The rear bearing of a servo motor, 62 mm outside and 16 mm wide, must slide endways as the shaft grows, while its housing is die-cast aluminium that reaches 105 °C; this piece lies between the two. The housing's seat is 68 mm (JS6) and 23 mm long, ending at a web with a 44 mm opening. From the seat's front edge, the bearing lies at 2 to 18 mm, and behind it a wave spring of 52.3 × 61.6 mm, 2.8 mm high when working, presses with 120 N. The bearing passes on 760 N across the shaft, and the motors number 3,000 a year.

Aluminium would wear under a ring that creeps and slides, and its bore would open by about 0.05 mm when hot. A C45 sleeve gives the bearing a hard seat that grows as it does. It is turned from tube, with bore and outside in one chucking so that they stay concentric.

The outside is 68.1 mm, a press fit of 0.1 mm. At 105 °C the aluminium outgrows the steel by about 0.06 mm and tolerances take 0.02 mm, so the loosest pair still grips by 0.02 mm. Pressing squeezes the 3 mm wall inward, so I bore it to 62.04 mm; most of that 0.04 mm closes and the bearing still floats. The bore stops 20.8 mm deep, at a lip with a 52 mm opening, which is exactly where the spring needs its seat.

The model, in OpenSCAD:

```openscad
// Bearing sleeve.

$fn = 192;

FRAME_AT = 45;
FRAME_L = 170;
REAR_BEARING = [30, 62, 16];
REAR_BEARING_AT = 230;
REAR_AT = FRAME_AT + FRAME_L;
REAR_HUB_START = 13;
SLEEVE_D = 68;
SLEEVE_GRIP = 0.1;  // at 105 C the loosest pair keeps 0.02 of grip
SLEEVE_L = 23;
SLEEVE_LIP_D = 52;
SLEEVE_BORE = REAR_BEARING[1] + 0.04;  // closes by 0.035 when pressed in; the bearing still floats
REAR_WAVE = [52.3, 61.6, 0.7, 2.8];

SLEEVE_FLOOR = REAR_BEARING_AT + REAR_BEARING[2] + REAR_WAVE[3] - REAR_AT - REAR_HUB_START;
SLEEVE_R = (SLEEVE_D + SLEEVE_GRIP) / 2;
FOOT_CHAMFER = 0.3;
END_CHAMFER = 0.8;
BORE_CHAMFER = 0.8;

SLEEVE_OUTSIDE = [
    [SLEEVE_R - FOOT_CHAMFER, 0],
    [SLEEVE_R, FOOT_CHAMFER],
    [SLEEVE_R, SLEEVE_L - END_CHAMFER],
    [SLEEVE_R - END_CHAMFER, SLEEVE_L],
];
SLEEVE_INSIDE = [
    [SLEEVE_LIP_D / 2, SLEEVE_L],
    [SLEEVE_LIP_D / 2, SLEEVE_FLOOR],
    [SLEEVE_BORE / 2, SLEEVE_FLOOR],
    [SLEEVE_BORE / 2, BORE_CHAMFER],
    [SLEEVE_BORE / 2 + BORE_CHAMFER, 0],
];

module sleeve() {
    rotate_extrude()
        polygon(concat(SLEEVE_OUTSIDE, SLEEVE_INSIDE));
}

sleeve();
```
